Fourteen places in one robot need a small bracket that joins a panel or cover square to a plate, so 14,000 are wanted a year. Measured from the outside corner, the plate's M4 screw lies at 14 mm and the panel's M4 screw also at 14 mm; the panel must be adjustable by 2 mm either way, because covers and sheet parts vary. At some places the upright face instead carries two rubber pads, 10 mm across and 13 mm apart, against which doors shut, and a visitor may lean on one with 100 N. Indoor air, occasional damp.

One shape for all fourteen places keeps the stock simple. It is laser-cut from 2.5 mm DC01 steel, bent once, tumbled and zinc-plated.

The pads set the width: 13 + 10 = 23 mm, so the bracket is 24 wide. Both legs are 22 long, which leaves metal beyond the holes at 14.

The foot has a slot 4.5 wide with 4 mm between its end centres, which gives the 2 mm of setting either way. The upright leg has a 5.4 mm hole for an M4 clinch nut, so the panel's screw can be driven from outside with no spanner behind.

The door stop is the hard case. 100 N at 14 mm makes 1.4 N m. Across the slot, 19.5 mm of width is left, and 1,400/20.3 gives 69 MPa, about half the lowest yield of this steel. Thinner sheet of 1.5 mm would reach 190 MPa and could bend.

The model, in CadQuery:

```python
"""Angle."""

import cadquery as cq

TAB_W = 24
ANGLE_T, ANGLE_L, ANGLE_HOLE, ANGLE_SET = 2.5, 22, 14, 2  # the slot in its foot sets it either way
CLEAR = {3: 3.4, 4: 4.5, 5: 5.5, 6: 6.6}  # clearance holes, ISO 273 medium
CLINCH = {3: 4.2, 4: 5.4, 5: 6.4, 6: 8.7}  # holes for self-clinching nuts


def make_angle():
    """Holds the back cover, the rear skirt, the service panel or a bay liner, or stops two doors."""
    return (
        cq.Workplane("XZ")
        .polyline([
            (-ANGLE_L, 0), (0, 0), (0, ANGLE_L),
            (-ANGLE_T, ANGLE_L), (-ANGLE_T, ANGLE_T), (-ANGLE_L, ANGLE_T),
        ])
        .close()
        .extrude(TAB_W / 2, both=True)
        .edges(cq.selectors.NearestToPointSelector((0, 0, 0)))
        .fillet(2 * ANGLE_T)
        .edges(cq.selectors.NearestToPointSelector((-ANGLE_T, 0, ANGLE_T)))
        .fillet(ANGLE_T)
        .copyWorkplane(cq.Workplane("XY", origin=(-ANGLE_HOLE, 0, 0)))
        .slot2D(2 * ANGLE_SET + CLEAR[4], CLEAR[4])
        .cutThruAll()
        .copyWorkplane(cq.Workplane("YZ", origin=(0, 0, ANGLE_HOLE)))
        .circle(CLINCH[4] / 2)
        .cutThruAll()
    )


result = make_angle()
```
